If someone hauls a motor by its mains cord, the wires inside must feel nothing. Design the loose half of the clamp that grips the cord: 100 N of pull, no slip.

The fixed half belongs to the plastic rear cover. Two posts, 6.8 mm across at their ends and 18 mm apart, have holes for 3.5 mm thread-forming screws. Their end faces are the datum. The 8 mm rubber cord passes midway between them, at right angles to the line that joins them. It lies against a fixed ridge 8 mm behind the datum, so its near side is level with the posts' ends.

A capacitor stands 10 mm in front of the datum, and its leads reach to 7 mm. The cord's sheath must not be cut, and the clamp must not conduct. The yearly number is 8,000.

A flat bar across the posts would only touch the cord, since its near side is level with their ends. So the bar carries a ridge 1.6 mm high that presses into the sheath, opposite the fixed one. The cord is squeezed from 8 to 6.4 mm. The posts stop the bar there, so the squeeze doesn't depend on how hard the screws are driven. Whether it holds 100 N is for a pull test.

The ridge is 2.5 mm wide at its foot, with sloping flanks and a flat top that doesn't cut rubber.

The bar is 27 x 9 mm and 3.5 mm thick, with rounded ends and two 3.8 mm holes at 18 mm. With the screw heads on it, it stays clear of the capacitor.

Flame-retardant PA6-GF30 insulates and is stiff enough for the short span. It is injection moulded in a plain two-plate tool.

The part in CadQuery (millimetres):

```python
"""Cord clamp.

z = 0 is the face under the screw heads, and z points toward the cord.
The posts' ends, the brief's datum, are at z = 3.5.
"""

from math import radians, tan
import cadquery as cq

CLAMP_PITCH = 18


def post(d, z0, z1, draft=0):
    """A boss or hole, d across at z0, that narrows toward z1 by its draft."""
    d1 = d - 2 * abs(z1 - z0) * tan(radians(draft))
    return cq.Solid.makeCone(d / 2, d1 / 2, z1 - z0, pnt=cq.Vector(0, 0, z0))


def pad(w, h, z0, z1, draft=0, r=0):
    """A block or pocket, w by h at z0 with corners r, that narrows toward z1 by its draft."""
    less = 2 * abs(z1 - z0) * tan(radians(draft))
    sections = []
    for z, k in ((z0, 0), (z1, less)):
        section = cq.Sketch().rect(w - k, h - k)
        if r:
            section = section.vertices().fillet(r).reset()
        sections.append(section.moved(cq.Location(cq.Vector(0, 0, z))))
    return cq.Workplane("XY").placeSketch(*sections).loft(ruled=True)


hole = post(3.8, 0, 3.5, -1)
holes = (
    cq.Workplane("XY")
    .rarray(CLAMP_PITCH, 1, 2, 1)
    .eachpoint(lambda loc: hole.moved(loc))
)

result = (
    pad(CLAMP_PITCH + 9, 9, 0, 3.5, 2, 4)
    .union(pad(8, 2.5, 3.5, 5.1, 10))
    .cut(holes)
)
```
